The battery bay of a toy loader needs a door in the toy's belly. It holds in three AAA cells, must stay shut when the toy is dropped, and may open only with a tool. Its screw has to stay with it.

Datum: the belly's outer face, z = 0, upward into the toy; x from the door's front edge, y from its middle line.
- The opening is 1.8 mm deep. It is 36.1 mm wide from x = -0.2 to 59.9, then 12.4 mm wide to 70.2. The cells lie just above it, from z = 1.9.
- Two slots above the front edge, at y = ±10, are 6.6 mm wide, run from x = -3 to 4.5 and are 3 mm high.
- At x = 64.5, y = 0 is a pocket 9.2 mm wide up to z = 3.8; above it an M2.5 insert from 6.3 to 10.3.
- Screw: M2.5 x 8, head 5 x 2.1 mm, its first 4 mm necked to 1.8.

200,000 a year.

The cells leave no height to spare, so the door is a flat ABS plate 1.8 mm thick that fills the opening, with 0.2 mm of play all round.

One screw is enough if the other end hooks in. Two tongues, 6 mm wide, reach 2.4 mm past the front edge and lie on the inside of the belly. The door goes in tilted, tongues first, and swings shut.

At the narrow end a boss, 8.4 mm across, rises 2 mm into the pocket. That gives depth to sink the head 2.2 mm, so that it doesn't stand out, with 1.6 mm of plastic left under it. The hole there is 2.1 mm: the 2.5 mm thread is driven through once, and then the neck turns freely while the thread can't fall back out.

The mould needs no slides, because its parting steps up under the tongues. The edge gate lies close to the fit and must be trimmed flush.

The model, in FreeCAD:

```python
"""Door, in the toy's coordinates: the brief's datum lies at x = 7, y = 10, z = 22.5, with the axes the same way."""

import math

import FreeCAD as App
import Part
from FreeCAD import Vector

WALL = 1.8
FLOOR = 22.5
CELL_L = 44.3
CELL_PITCH = 11.3
BAY_X = 13.5
BAY_Y = 10
STRIP = 0.4
DIMPLE_H = 1.1
CELL_SPRING_L = 5
BAY_END = BAY_X + 2 * STRIP + DIMPLE_H + CELL_L + CELL_SPRING_L
BAY_W, DOOR_TOP = 1.5 * CELL_PITCH, FLOOR + WALL
DOOR_X, DOOR_END, DOOR_TONGUES, LATCH = BAY_X - 6.5, 77, (BAY_Y - 10, BAY_Y + 10), (71.5, BAY_Y)
LATCH_SEAT = FLOOR + 2.2
LATCH_TOP = FLOOR + 3.8


def slab(x0, x1, y0, y1):
    return Part.makeBox(x1 - x0, y1 - y0, WALL, Vector(x0, y0, FLOOR))


def peg(d, a, b, taper=0):
    if taper:
        top_r = d / 2 - (b - a) * math.tan(math.radians(taper))
        return Part.makeCone(d / 2, top_r, b - a, Vector(*LATCH, a))
    return Part.makeCylinder(d / 2, b - a, Vector(*LATCH, a))


def door_plate():
    bay = slab(DOOR_X, BAY_END + 2, BAY_Y - BAY_W - 0.9, BAY_Y + BAY_W + 0.9)
    tab = slab(BAY_END, DOOR_END, BAY_Y - 6, BAY_Y + 6)
    plate = bay.fuse(tab).removeSplitter()
    upright = [e for e in plate.Edges if e.BoundBox.ZLength > WALL / 2]
    return plate.makeFillet(1, upright)


def make_door():
    door = door_plate()
    door = door.fuse(peg(8.4, DOOR_TOP, LATCH_TOP, 5))
    door = door.cut(peg(5.4, FLOOR, LATCH_SEAT))
    door = door.cut(peg(2.1, FLOOR, LATCH_TOP))  # the screw is driven through, and stays captive by its neck
    tongue = [(1.6, 0), (1.2, 1.6), (-2.4, 1.6), (-2.4, 0.5), (-1.2, 0.1), (0, 0.1), (0, 0)]
    for y in DOOR_TONGUES:
        points = [Vector(DOOR_X + u, y - 3, DOOR_TOP + v) for u, v in tongue]
        profile = Part.Face(Part.makePolygon(points + points[:1]))
        door = door.fuse(profile.extrude(Vector(0, 6, 0)))
    return door.removeSplitter()


result = make_door()
Part.show(result)
```
